A scanning sonar head, 82 mm across and about 1 kg, stands upright in a half-round seat on an ROV's frame. This part holds it there from the other side. The seat is 18 mm tall and 142 mm wide; its open face is 1.5 mm behind the head's axis, and M5 bolts come through it 58 mm either side of that axis. Allow for a 100 N pull away from the seat, in sea water. The head's anodised body must not be scratched, and it is taken off now and then for service. We make 24 vehicles a year.

The strap has to press on an anodised cylinder without harming it, so acetal is the natural choice. One milled profile, 18 mm tall to match the seat, gives the whole shape.

The bore is the head's own 82 mm, with a 7 mm wall round it. The ears are 12 mm thick, since each stands out from the ring as a lever. At 50 N a bolt, 13.5 mm out from the middle of the ring's wall, an ear bears 50 x 13.5 / 432 = 1.6 MPa. The thinner wall takes at worst the same moment besides its pull: 50 x 13.5 / 147 + 50 / 126 = 5.0 MPa, where acetal yields at some 65 MPa. Radii of 5 mm ease the corner between ring and ear.

The ears' faces stop 1.5 mm short of the axis. With the seat's own 1.5 mm that leaves a 3 mm gap, so the bolts clamp the head and not the two plastic parts on each other. The strap then carries all of their tightening, which loads it more than the pull does. The locking nuts now on the bolts must change, since their own drag can pass 1 N m and hides so light a torque as the strap can bear. Fit plain nuts with medium thread locker and tighten each to 0.2 N m: that gives some 0.2 / (0.2 x 0.005) = 200 N, four times its share of the pull, and up to 20 MPa in the ring's wall. The 4 N m usual for M5 would give 4000 N and break the strap, so the plain nuts and the 0.2 N m must stand on the assembly drawing. The 5.5 mm holes have 6 mm of plastic outside them. Undoing two bolts frees the head.

The part in FreeCAD (millimetres):

```python
"""Sonar strap."""

import math

import FreeCAD as App
import Part
from FreeCAD import Vector

CLEAR = {3: 3.4, 4: 4.5, 5: 5.5, 6: 6.6}
SIDES = (-1, 1)  # either side of the head's axis, along X
SONAR_D = 82
SEAT_Z = (562, 580)
SONAR_BOLT = 58

STARBOARD = Vector(0, 1, 0)
EAR_T = 12
SONAR_GAP = 1.5
SEAT_MID = (SEAT_Z[1] - SEAT_Z[0]) / 2
SONAR_STRAP_HOLES = [
    Part.makeCylinder(CLEAR[5] / 2, EAR_T, Vector(side * SONAR_BOLT, SONAR_GAP, SEAT_MID), STARBOARD)
    for side in SIDES
]

inner_r = SONAR_D / 2
outer_r = inner_r + 7
fillet_r = 5
end_x = SONAR_BOLT + 9
ear_y = SONAR_GAP + EAR_T
inner_x = math.sqrt(inner_r**2 - SONAR_GAP**2)

# The fillet between ear and band touches the ear's top and the outer circle
fillet_y = ear_y + fillet_r
fillet_x = math.sqrt((outer_r + fillet_r) ** 2 - fillet_y**2)
touch = outer_r / (outer_r + fillet_r)
band_x = fillet_x * touch
band_y = fillet_y * touch
fillet_dir = Vector(-fillet_x, -fillet_y, 0).normalize() + Vector(0, -1, 0)
fillet_mid = Vector(fillet_x, fillet_y, 0) + fillet_dir.normalize() * fillet_r


def ear(side):
    inner = Vector(side * inner_x, SONAR_GAP, 0)
    low = Vector(side * end_x, SONAR_GAP, 0)
    high = Vector(side * end_x, ear_y, 0)
    on_ear = Vector(side * fillet_x, ear_y, 0)
    on_band = Vector(side * band_x, band_y, 0)
    return [
        Part.LineSegment(inner, low).toShape(),
        Part.LineSegment(low, high).toShape(),
        Part.LineSegment(high, on_ear).toShape(),
        Part.Arc(on_ear, Vector(side * fillet_mid.x, fillet_mid.y, 0), on_band).toShape(),
    ]


left, right = [ear(side) for side in SIDES]
outer_arc = Part.Arc(Vector(band_x, band_y, 0), Vector(0, outer_r, 0), Vector(-band_x, band_y, 0)).toShape()
inner_arc = Part.Arc(Vector(-inner_x, SONAR_GAP, 0), Vector(0, inner_r, 0), Vector(inner_x, SONAR_GAP, 0)).toShape()

section = Part.Face(Part.Wire(right + [outer_arc] + left[::-1] + [inner_arc]))
strap = section.extrude(Vector(0, 0, 2 * SEAT_MID))
strap = strap.cut(SONAR_STRAP_HOLES)

result = strap
Part.show(result)
```
